On a folding repair stand this piece slides along a 48 mm mast tube, moves both legs through struts, and must lock by hand. The datum is the level of the strut pivots. These lie 40 mm out from the tube's axis along two directions 38° to either side of forward. Each pivot is a 12 mm steel sleeve, 5.5 mm long, that ends at the strut's inner face, 24.5 mm sideways from the direction's line through the axis, on the side away from forward.

A pin through the tube stops the piece 28 mm below the datum, and when folded a fixed band is 32.7 mm above it. The struts lift with 520 N together, and one may push with 630 N. A cam clamp on an M5 rod supplies 1 kN between a 17 mm saddle and a 15 mm washer. We need 20,000 a year for outdoor use.

Friction must hold 520 N. A slit ring drawn by 1 kN grips with about 2π × 1 kN × 0.2 = 1.26 kN, over twice the need.

The piece is moulded in PA6-GF30, which can flex open again and will not scratch the tube as metal would. The ring is about 4 mm thick and 54 mm long, from the stop pin to 26 mm above the datum.

Its bore needs draft, so straight lands at 48.2 mm do the fitting. One lies along each edge of the 3 mm slit, which keeps the ears from tipping inward when clamped.

The two ears stand behind, with the rod 36 mm from the axis and 30 mm over their faces. They run into the ring with 6 mm radii, because the clamp bends them there.

In front, two 5 mm lugs reach out to the struts, with roots turned in toward the ring. Their 12.2 mm holes are drilled, because they lie across the mould's opening and 38° off the side cores that shape the ears.

The part in FreeCAD (millimetres):

```python
"""Leg collar. A slit ring with two clamp ears behind and two strut lugs in front.

x points forward and z up the tube; z = 0 is the level of the clamp's rod, 10 mm above the strut pivots.
"""

import FreeCAD as App
import Part
from FreeCAD import Vector
from math import atan2, cos, radians, sin, tan

WALL = 4
DRAFT, CORE_DRAFT = 1, 0.5
SMALL_HOLE = 5.5
PLAY = 0.2
BORE_DRAFT = 0.6
LEAD_IN = 1.5
LANDS = 8
LAND_W = 3
END_PLAY = 0.5
LOWER_D = 48
SPREAD = 38
SLEEVE_D = 12
STRUT_T = 5
CHEEK_N = 29.5
LUG_U, LUG_T, LUG_H, LUG_Z = 40, 5, 26, -10
LUG_ROOT, LUG_KNEE, LUG_END, LUG_FLARE = 13, 27, 54, 14
STRUT_N = CHEEK_N - STRUT_T
LUG_N = STRUT_N - END_PLAY / 2
SLIDER_UP, SLIDER_DOWN, SLIDER_R, SLIDER_ROD, SLIDER_BACK, SLIDER_FLARE = 16, 38, 28.3, 36, 43, 25
SLIT = 3
EAR_Y = 15
EAR_R = 7.5
EAR_BLEND = 6  # from an ear's face into the ring

ORIGIN = Vector(0, 0, 0)
X, Y, Z = Vector(1, 0, 0), Vector(0, 1, 0), Vector(0, 0, 1)


def slope(depth, angle=CORE_DRAFT):
    return depth * tan(radians(angle))


def turned(points):
    """A solid of revolution about z, from its profile in x and z."""
    profile = Part.makePolygon([Vector(x, 0, z) for x, z in points + points[:1]])
    return Part.Face(profile).revolve(ORIGIN, Z, 360)


def rounding(x, y, r, *angles):
    """Points at the given angles on a circle about x, y."""
    return [Vector(x + r * cos(radians(a)), y + r * sin(radians(a)), 0) for a in angles]


def outline(corners):
    """A closed wire with straight lines between its corners, each a single point or the three points of an arc."""
    edges = []
    for corner, following in zip(corners, corners[1:] + corners[:1]):
        if len(corner) == 3:
            edges.append(Part.Arc(*corner).toShape())
        edges.append(Part.LineSegment(corner[-1], following[0]).toShape())
    return Part.Wire(edges)


def drafted_solid(plan, depth, angle=CORE_DRAFT):
    """A solid from z = 0 to depth that narrows on the way; plan gives its outline for an inset."""
    end = plan(slope(abs(depth), angle)).translated(Vector(0, 0, depth))
    return Part.makeLoft([plan(0), end], True, True)


def drafted_block(length, width, depth, angle=CORE_DRAFT):
    def plan(inset):
        x, y = length / 2 - inset, width / 2 - inset
        return outline([[Vector(x, y, 0)], [Vector(-x, y, 0)], [Vector(-x, -y, 0)], [Vector(x, -y, 0)]])

    return drafted_solid(plan, depth, angle)


def seat_core(d, depth):
    """The steel that cores a seat from z = 0 to depth: drafted, but for lands that stay true to d, with a lead-in at its mouth."""
    way = 1 if depth > 0 else -1
    mouth = d / 2 + PLAY / 2 + slope(abs(depth), BORE_DRAFT)
    land = drafted_block(WALL, LAND_W + 2 * slope(abs(depth)), depth).translated(Vector(d / 2, 0, 0))
    lands = [land.rotated(ORIGIN, Z, (180 + 360 * i) / LANDS) for i in range(LANDS)]
    # a land along each edge of a clamp's slit keeps its ears from tipping in
    slit_land = drafted_block(WALL, SLIT + 2 * LAND_W + 2 * slope(abs(depth)), depth)
    lands.append(slit_land.translated(Vector(-d / 2, 0, 0)))
    drafted = turned([(0, 0), (d / 2 + PLAY / 2, 0), (mouth, depth), (0, depth)])
    true = turned([(0, 0), (d / 2, 0), (d / 2, depth - way * LEAD_IN), (mouth + PLAY, depth), (0, depth)])
    return drafted.cut(lands).fuse(true)


def ear_pockets():
    """Core one of the leg collar's ears from its side, and end at the ring."""
    x, y = 11 / 2 - 1.5, 5 / 2 - 1.5

    def plan(inset):
        centres = [(x, y, 0), (-x, y, 90), (-x, -y, 180), (x, -y, 270)]
        return outline([rounding(u, v, 1.5 - inset, a, a + 45, a + 90) for u, v, a in centres])

    pocket = drafted_solid(plan, EAR_Y - SLIT / 2, DRAFT).rotated(ORIGIN, X, 90)
    upper, lower = [pocket.translated(Vector(9.5 - SLIDER_ROD, EAR_Y + WALL, z)) for z in (5, -5)]
    around = Part.makeCylinder(SLIDER_R + PLAY, 4 * SLIDER_UP, Vector(0, 0, -2 * SLIDER_UP))
    return upper.fuse(lower).cut(around)


def lug_plan(inset):
    turn = atan2(WALL, LUG_KNEE - LUG_ROOT)  # a lug's root turns in toward the ring
    knee, root = inset * tan(turn / 2), inset / cos(turn)
    return outline([
        rounding(LUG_END - 2, LUG_N - LUG_T + 2, 2 - inset, 270, 315, 360),
        rounding(LUG_END - 2, LUG_N - 2, 2 - inset, 0, 45, 90),
        [Vector(LUG_KNEE + knee, LUG_N - inset, 0)],
        [Vector(LUG_ROOT, LUG_N - WALL - root, 0)],
        [Vector(LUG_ROOT, LUG_N - WALL - LUG_T + root, 0)],
        [Vector(LUG_KNEE - knee, LUG_N - LUG_T + inset, 0)],
    ])


def strut_lug():
    """One lug, with x along its leg and y square to it."""
    upper = drafted_solid(lug_plan, SLIDER_UP)
    lower = drafted_solid(lug_plan, -SLIDER_DOWN)

    def edge(u, way):
        return Vector(u, -2 * LUG_N, LUG_Z + way * (LUG_H / 2 + slope(LUG_END - u, LUG_FLARE)))

    tip = LUG_END + WALL
    side = Part.Face(
        Part.makePolygon([edge(0, -1), edge(tip, -1), edge(tip, 1), edge(0, 1), edge(0, -1)])
    ).extrude(Vector(0, 4 * LUG_N, 0))
    sleeve_hole = Part.makeCylinder(
        (SLEEVE_D + PLAY) / 2, 2 * LUG_T, Vector(LUG_U, LUG_N - 1.5 * LUG_T, LUG_Z), Y
    )
    return upper.fuse(lower).common(side).cut(sleeve_hole)


def ear_plan(inset):
    """The ears from their side, with y up the tube."""
    flare = radians(SLIDER_FLARE)
    r = EAR_R - inset
    root_x = EAR_Y - SLIDER_ROD - inset
    root_z = r / cos(flare) + (root_x + SLIDER_ROD) * tan(flare)
    return outline([
        rounding(-SLIDER_ROD, 0, r, 90 + SLIDER_FLARE, 180, 270 - SLIDER_FLARE),
        [Vector(root_x, -root_z, 0)],
        [Vector(root_x, root_z, 0)],
    ])


# clamp ears
ears = drafted_solid(ear_plan, EAR_Y + WALL, DRAFT).fuse(drafted_solid(ear_plan, -EAR_Y - WALL, DRAFT))
ears = ears.rotated(ORIGIN, X, 90)
blend = Part.makeCylinder(SLIDER_R - PLAY, 2 * SLIDER_UP, Vector(0, 0, -SLIDER_UP))
blend = blend.fuse(
    Part.makeBox(SLIDER_BACK, 2 * EAR_Y, 2 * SLIDER_UP, Vector(-SLIDER_BACK, -EAR_Y, -SLIDER_UP))
).removeSplitter()
blend = blend.makeFillet(
    EAR_BLEND,
    [e for e in blend.Edges if e.BoundBox.ZLength > SLIDER_UP and -SLIDER_R < e.CenterOfMass.x < 0],
)

# ring
ring = turned([
    (0, -SLIDER_DOWN),
    (SLIDER_R - slope(SLIDER_DOWN, BORE_DRAFT), -SLIDER_DOWN),
    (SLIDER_R, 0),
    (SLIDER_R - slope(SLIDER_UP), SLIDER_UP),
    (0, SLIDER_UP),
])
ring = ring.makeFillet(1.5, [e for e in ring.Edges if e.CenterOfMass.z > SLIDER_UP - 0.001])
collar = ears.common(blend).fuse(ring)

# lugs and ear pockets, on both sides
lug = strut_lug()
pockets = ear_pockets()
collar = collar.fuse(lug.rotated(ORIGIN, Z, SPREAD))
collar = collar.fuse(lug.mirror(ORIGIN, Y).rotated(ORIGIN, Z, -SPREAD))
collar = collar.cut(pockets).cut(pockets.mirror(ORIGIN, Y))

# seat and slit
for depth in (SLIDER_UP, -SLIDER_DOWN):
    collar = collar.cut(seat_core(LOWER_D + PLAY, depth))
    slit = drafted_block(2 * SLIDER_ROD, SLIT + 2 * slope(abs(depth), DRAFT), -depth, DRAFT)
    collar = collar.cut(slit.translated(Vector(-SLIDER_ROD, 0, depth)))

# hole for the clamp's rod, cored from both sides
for way in (1, -1):
    core = Part.makeCone(
        SMALL_HOLE / 2,
        SMALL_HOLE / 2 + slope(EAR_Y + 1),
        EAR_Y + 1,
        Vector(-SLIDER_ROD, 0, 0),
        Vector(0, way, 0),
    )
    collar = collar.cut(core)

result = collar.removeSplitter()
Part.show(result)
```
